- Holds the moving end of a cable chain behind a head that runs along a beam.
- Datum: the left of two M3 threads in the head's rear; x right, y rearward from the cover's surface, z up.
- Threads at x = 0 and 30, z = 0, behind that cover.
- Chain end piece: its foot rests at z = 45.5 and covers x = −3.5 to 12, y = 7 to 49. It takes two M3 screws from above at x = 2, y = 20 and 36.
- The next link pivots at x = 22 and must be free to swing down, so nothing may lie under it beyond x = 12.
- Load from chain and leads: about 5 N in any direction, reversing with each move.
- Make 300 a year.

The chain's end sits 45.5 mm above the only threads available, so the bracket is an angle: an upright plate and a shelf at its top. One bend in 1.52 mm steel gives both; it is laser cut, tumbled and powder coated.

The upright is 46 mm wide to take both screws, 30 mm apart. The shelf is only 20 mm wide, from x = −8 to 12. It carries the chain's end piece and stops exactly where the next link begins, so that link can hinge.

The shelf reaches 49 mm back, the full width of the chain. With 5 N at its middle, 28 mm out, the bend sees 140 N·mm on a 20 × 1.52 mm section: about 18 MPa.

Two clinch nuts under the shelf take the chain's screws, so the fitter needs no spanner below.

The model, in CadQuery:

```python
"""Chain bracket. The origin is the upright's left edge at the level of the shelf's top, on the cover's surface: x = -8, y = 0, z = 45.5 from the brief's datum. The axes point the same ways."""

import math
import cadquery as cq


def both(half, middle=0):
    return (middle - half, middle + half)


def grid(across, along):
    return [(a, b) for a in across for b in along]


PANEL_T = 1.52
BEND_R = 1.6
PANEL_B = BEND_R + PANEL_T
CLEAR = {3: 3.4, 4: 4.5, 5: 5.5, 6: 6.6, 8: 9.0, 10: 11.0}
CLINCH = {3: (4.2, 6.3, 1.5), 4: (5.4, 7.9, 2.0), 5: (6.4, 8.7, 2.0)}  # self-clinching nuts: shank, body, height
BLOCK_H = 28
RISER_H = 22
COVER_W = 150
COVER_Z = 46
BEAM_Y, BEAM_Z = (530, 680), 555
X_BED_Y = BEAM_Y[0] + COVER_Z
BEAM_BOTTOM, BEAM_TOP = both(COVER_W / 2, BEAM_Z)
CHAIN_Y, CHAIN_H, CHAIN_W, CHAIN_PITCH, CHAIN_BEND, CHAIN_X = 638, 20, 42, 25, 7, -208  # 15 x 30 drag chain
CHAIN_LOWER, CHAIN_UPPER, CHAIN_SCREWS = 11, 11, grid((20,), both(8))  # the last upper link stays straight at the end of travel
CHAIN_TURN = 180 / CHAIN_BEND
CHAIN_Z = BEAM_TOP + CHAIN_H / 2
CHAIN_SPAN = CHAIN_PITCH / math.tan(math.radians(CHAIN_TURN / 2))
HEAD_X, HEAD_Z, BACK_T, BACK_H = -238, 420, 10, 270
HEAD_Y = X_BED_Y - BLOCK_H - RISER_H - BACK_T
HEAD_BACK = 94
MOUNT_T = 8
BRACKET_X, BRACKET_SCREWS = (0, 46), (8, 38)
BRACKET_SHELF = (BRACKET_X[0], 20)  # it carries the chain's end bracket, and leaves the last link free to hinge

CHAIN_END = (CHAIN_X + (CHAIN_LOWER - CHAIN_UPPER) * CHAIN_PITCH, CHAIN_Z + CHAIN_SPAN)
BRACKET_TOP = CHAIN_END[1] - CHAIN_H / 2 - HEAD_Z
BRACKET_FIXINGS = [(CHAIN_END[0] - HEAD_X - x, CHAIN_Y - HEAD_Y - HEAD_BACK + y) for x, y in CHAIN_SCREWS]

screw_z = BACK_H + MOUNT_T / 2 - BRACKET_TOP
bottom = screw_z - 7
shelf_y = CHAIN_Y + CHAIN_W / 2 - HEAD_Y - HEAD_BACK

upright = cq.Workplane("XY", origin=(BRACKET_X[0], 0, bottom)).box(
    BRACKET_X[1] - BRACKET_X[0], PANEL_T, -PANEL_B - bottom, centered=False
)

# The bent section, from the upright's foot to the shelf's front edge
shelf = (
    cq.Workplane("YZ", origin=(BRACKET_SHELF[0], 0, 0))
    .moveTo(0, bottom)
    .lineTo(0, -PANEL_B)
    .tangentArcPoint((PANEL_B, PANEL_B))
    .lineTo(shelf_y, 0)
    .lineTo(shelf_y, -PANEL_T)
    .lineTo(PANEL_B, -PANEL_T)
    .tangentArcPoint((-BEND_R, -BEND_R))
    .lineTo(PANEL_T, bottom)
    .close()
    .extrude(BRACKET_SHELF[1] - BRACKET_SHELF[0])
)

result = (
    upright.union(shelf)
    .copyWorkplane(cq.Workplane("XZ"))
    .pushPoints(grid(BRACKET_SCREWS, (screw_z,)))
    .hole(CLEAR[3], PANEL_T)
    .copyWorkplane(cq.Workplane("XY"))
    .pushPoints(BRACKET_FIXINGS)
    .hole(CLINCH[3][0], PANEL_T)
)
```
